Design the outrigger that holds a side plate off the frame wall of a small indoor carrier. The deck and floor plate also reach out to it. Four go into each vehicle, 400 a year.

Datum: y outward from the vehicle's middle, z up from the ground.
- Wall: outer face at y 139; M5 screws come through at z 60 and 165, and a 5 mm dowel at z 115.
- Side plate: inner face at y 210; M4 screws at z 43 and 187.
- Floor plate: top at z 37; one M4 screw at y 190.
- Deck: z 188 to 196, which may be notched; one M4 screw at y 190.
- An earthing screw, M4, along the vehicle at y 194, z 92.
- Load: a 200 N push on the side plate from any direction. No payload.
- Dry indoor air.

Every joint is a screw into an edge, so the plate must be thick enough for threads. I take 10 mm 6061-T6, which leaves 2.5 mm beside an M5. It is laser-cut, its root is milled square to meet the wall, and the edges are then drilled and tapped.

The upper side-plate screw sits at z 187, only 1 mm under the deck. An edge ending at z 188 would break into its thread. So a lug 14 mm wide rises to z 196 through a notch in the deck and encloses the screw.

A window of 30 x 80 mm saves weight. Its inner edge, at y 155, stays clear of the dowel hole. The 25 mm strip outside it takes the earthing screw.

The worst push runs along the vehicle. At the window's inner edge it gives 200 x 55 = 11,000 N mm on two strips of 35.5 x 10 mm, or 9 MPa.

The part in FreeCAD (millimetres):

```python
"""Rib. Outrigger from wall to side plate; its lug stands in a notch of the deck."""

import FreeCAD as App
import Part
from FreeCAD import Vector

HALF_W = 216
BOTTOM, FLOOR_T = 33, 4
FLOOR_TOP = BOTTOM + FLOOR_T
DECK_Z, DECK_T = 188, 8
DECK_TOP = DECK_Z + DECK_T
WALL_IN, WALL_T = 131, 8
WALL_OUT = WALL_IN + WALL_T
WEB_T = 10  # the rib's thickness
DOWEL_D = 5
DOWEL_IN = 8.2
DOWEL_Z = 115  # each plate that meets a wall has a milled edge there, and one dowel
RIB_SCREWS_Z = (60, 165)
RIB_SCREW_Y = 190
RIB_WINDOW_Y = 170
RIB_LUG = 14
EARTH_Y, EARTH_Z = 194, 92  # the earthing screw
SKIRT_T = 6
SKIRT_SCREWS_Z = (43, 187)
SKIRT_IN = HALF_W - SKIRT_T
PITCH = {4: 0.7, 5: 0.8}
LEAD_IN = 0.4
X, Y, Z = Vector(1, 0, 0), Vector(0, 1, 0), Vector(0, 0, 1)


def bores(kind, size, points, along, depth, blind=False):
    """Drilled holes. kind: tap, or seat (reamed, with a lead-in); depth: the wall that it passes, or the useful depth of a blind one."""
    return [(kind, size, Vector(*p), along, depth, blind) for p in points]


def drilled(table):
    """What the holes of a table take away; threads are drawn at their major diameter."""
    tools = []
    for kind, size, at, along, depth, blind in (h for group in table.values() for h in group):
        r = size / 2
        if kind == "seat":
            drill, extra = size - 0.2, 0.5
            side = [(r + LEAD_IN, 0), (r, LEAD_IN), (r, depth)]
        else:
            drill, extra = size - PITCH[size], 3 * PITCH[size]
            side = [(r, 0), (r, depth)]
        if blind:
            drill_depth = depth + extra
            side += [(drill / 2, depth), (drill / 2, drill_depth), (0, drill_depth + 0.3 * drill)]
        else:
            side += [(0, depth)]
        tool = turned([(0, 0), *side])
        tool.Placement = App.Placement(at, App.Rotation(Z, along))
        tools.append(tool)
    return tools


def turned(section):
    """The body of revolution about z of a section (r, z)."""
    points = [Vector(r, 0, z) for r, z in section]
    return Part.Face(Part.makePolygon(points + points[:1])).revolve(Vector(0, 0, 0), Z, 360)


def dowel_seats(points, along):
    return bores("seat", DOWEL_D, points, along, DOWEL_IN, True)


RIB_HOLES = {"wall": bores("tap", 5, [(0, WALL_OUT, z) for z in RIB_SCREWS_Z], Y, 13, True),
             "dowels": dowel_seats([(0, WALL_OUT, DOWEL_Z)], Y),
             "skirt": bores("tap", 4, [(0, SKIRT_IN, z) for z in SKIRT_SCREWS_Z], -Y, 9, True),
             "floor": bores("tap", 4, [(0, RIB_SCREW_Y, FLOOR_TOP)], Z, 9, True),
             "deck": bores("tap", 4, [(0, RIB_SCREW_Y, DECK_Z)], -Z, 9, True),
             "earth": bores("tap", 4, [(-WEB_T / 2, EARTH_Y, EARTH_Z)], X, WEB_T)}

lug, root = SKIRT_IN - RIB_LUG, WALL_OUT
outline = [Vector(-WEB_T / 2, y, z) for y, z in [
    (root, FLOOR_TOP), (SKIRT_IN, FLOOR_TOP), (SKIRT_IN, DECK_TOP), (lug, DECK_TOP), (lug, DECK_Z), (root, DECK_Z)]]
rib = Part.Face(Part.makePolygon(outline + outline[:1])).extrude(X * WEB_T)

window = Part.makeBox(2 * WEB_T, 30, 80, Vector(-WEB_T, RIB_WINDOW_Y - 15, sum(RIB_SCREWS_Z) / 2 - 40))
window = window.makeFillet(10, [e for e in window.Edges if e.BoundBox.XLength > WEB_T])

result = rib.cut([window] + drilled(RIB_HOLES))
Part.show(result)
```
